- Where it goes: the little finger's edge of a prosthetic hand, the side that rests on a table when the user writes or steadies a sheet of paper.
- Job: keep the hand from sliding, and the painted cover from scratching.
- Seat: a recess in the nylon cover, 44.2 mm long and 10.2 mm wide with round ends. It is 0.6 mm deep, and its floor follows the hand's curve. Only 1 mm of nylon is left behind it.
- Load: the resting hand and forearm, with rubbing along the edge.
- Sweat, dust, cleaning agents.
- 150 hands a year, one pad each.

Rubbing on a table calls for rubber, and chloroprene stands sweat and weather. The pad is compression moulded over a core with the recess's curve. A flat strip would hold too: the recess's floor bows only about 0.5 mm over its length and 0.4 mm across, and rubber this thin hardly pulls back. But sheet comes 1 or 1.5 mm thick, and the mould gives the 1.1 mm wanted here.

It is 44 mm long and 10 mm wide, so 0.1 mm is left all round and the joint looks closed. It is 1.1 mm thick: 0.6 mm fills the recess and 0.5 mm stands proud. The proud part touches the table before the paint does. Sideways rubbing is left to the adhesive: even 30 N on the pad's 418 mm² is only 0.07 MPa. Across the 0.1 mm gap, the recess's wall catches the sunk part only if the bond creeps, and it keeps the glued edge from being rubbed up. The thin nylon behind it does not have to be cut any deeper.

The ends are full half circles, because a square corner is where a bonded pad starts to peel. The outer face runs parallel to the hand's skin.

The model, in CadQuery:

```python
"""Edge pad, drawn in its place on the hand: the origin is at the wrist, x runs toward the little finger, y out of the palm and z toward the fingertips."""

from math import copysign, cos, hypot, pi, radians, sin, tan
import cadquery as cq

FINGERS = {
    "index": ((-29, 0, 125), -1.5, 7.5, "Fingertip"),
    "middle": ((-9.7, -1, 125.5), 0, 5, "Long fingertip"),
    "ring": ((9.6, -0.5, 124), 1, 3, "Fingertip"),
    "little": ((28.9, 1, 121), 2.5, 13, "Short fingertip"),
}
PALM_ROWS = [(30.5, -26.5, 24.5, -21.5, 29.5, 2, 0, 0, 0), (33, -27.2, 25.2, -21.5, 29.4, 2, 0, 0, 0), (38, -33.5, 30.5, -21, 28, 2.3, 0, 0, 0),
             (43, -37, 34, -20.5, 26.5, 2.6, 0, 0, 0), (50, -38.5, 35.3, -20, 25, 2.9, 0, 0, 0.4), (62, -40, 36.6, -19.5, 23.5, 3.1, 0, 0, 0.8),
             (76, -41.5, 38, -18.5, 22, 3.2, 1, 0, 0.7), (90, -42.5, 38.8, -17.2, 20.5, 3.4, 2.5, 0.3, 0.6), (102, -42, 39.2, -15.8, 19, 3.6, 4, 0.9, 0.4),
             (108, -41, 39, -14.2, 17, 3.8, 4, 1.6, 0.1), (112, -39, 38, -10.2, 14, 4, 4, 1.6, 0), (113.5, -36.5, 36, -6, 11.5, 4, 4, 1, 0)]
EDGE_PAD_AT, EDGE_PAD_L, EDGE_PAD_W = (1, 72.5), 44, 10
PAD_SINK, PAD_PROUD = 0.6, 0.5


def section(z, x0, x1, y0, y1, n, slope=0, valley=0, rounder=0, count=10):
    """A rounded outline across z; n is 2 for an ellipse and more for a fuller one."""
    first, second = (at[0] for at, *_ in list(FINGERS.values())[:2])
    edges = []
    for way in (1, -1):
        fine, power = [], 2 / (n - rounder * (way < 0))
        for k in range(201):
            u, v = copysign(abs(cos(k * pi / 200)) ** power, 100 - k), abs(round(sin(k * pi / 200), 12)) ** power
            x, y = (x0 + x1 + way * u * (x1 - x0)) / 2, (y0 + y1 + way * v * (y1 - y0)) / 2
            dip = valley * v**6 * sin(pi * (x - first) / (second - first)) ** 2 * (way < 0 and abs(x) < -first)
            fine.append(cq.Vector(x, y + dip, z - x * tan(radians(slope))))
        run = [0]
        for a, b in zip(fine, fine[1:]):
            run.append(run[-1] + (b - a).Length)
        points = [fine[0]]
        for k in range(1, count):
            s = run[-1] * k / count
            i = sum(r <= s for r in run) - 1
            points.append(fine[i] + (fine[i + 1] - fine[i]) * ((s - run[i]) / (run[i + 1] - run[i])))
        points.append(fine[-1])
        ends = [cq.Vector(0, sign * way * run[-1] / count, 0) for sign in (1, -1)]
        edges.append(cq.Edge.makeSpline(points, tangents=ends, parameters=list(range(count + 1)), scale=False))
    return cq.Wire.assembleEdges(edges)


def even(rows, count):
    """Rows at even steps, on curves that pass through the given ones and never overshoot them."""
    steps = [hypot(b[0] - a[0], max(abs(v - u) for u, v in zip(a[1:5], b[1:5]))) for a, b in zip(rows, rows[1:])]
    rates = [[(v - u) / h for u, v in zip(a, b)] for a, b, h in zip(rows, rows[1:], steps)]
    slopes = [rates[0], *([2 * p * q / (p + q) if p * q > 0 else 0 for p, q in zip(a, b)] for a, b in zip(rates, rates[1:])), rates[-1]]
    out = []
    for i in range(count):
        s, k = i * sum(steps) / (count - 1), 0
        while k < len(steps) - 1 and s > steps[k]:
            s, k = s - steps[k], k + 1
        t, h = s / steps[k], steps[k]
        out.append([(1 + 2 * t) * (1 - t) ** 2 * a + t * (1 - t) ** 2 * h * p + t * t * (3 - 2 * t) * b + t * t * (t - 1) * h * q
                    for a, b, p, q in zip(rows[k], rows[k + 1], slopes[k], slopes[k + 1])])
    return out


def palm(inset=0):
    """The smooth body of the palm, or what lies so far under its skin."""
    rows = []
    for before, row, after in zip(PALM_ROWS[:1] + PALM_ROWS, PALM_ROWS, PALM_ROWS[1:] + PALM_ROWS[-1:]):
        crown = row in PALM_ROWS[-2:]
        steep = [1 if crown else hypot(1, (after[i] - before[i]) / (after[0] - before[0])) for i in range(5)]
        z = row[0] - inset * crown - abs(inset) * (row is PALM_ROWS[0])
        rows.append((z, *(row[i] + inset * steep[i] * (1 if i % 2 else -1) for i in range(1, 5)), *row[5:]))
    return cq.Solid.makeLoft([section(*row, count=24) for row in even(rows, 32)])


zone = (
    cq.Workplane("YZ")
    .workplane(offset=25)
    .center(*EDGE_PAD_AT)
    .slot2D(EDGE_PAD_L, EDGE_PAD_W, 90)
    .extrude(25)
    .cut(cq.Workplane(obj=palm(PAD_SINK)))
)
pad = zone.intersect(cq.Workplane(obj=palm(-PAD_PROUD)))

result = pad
```
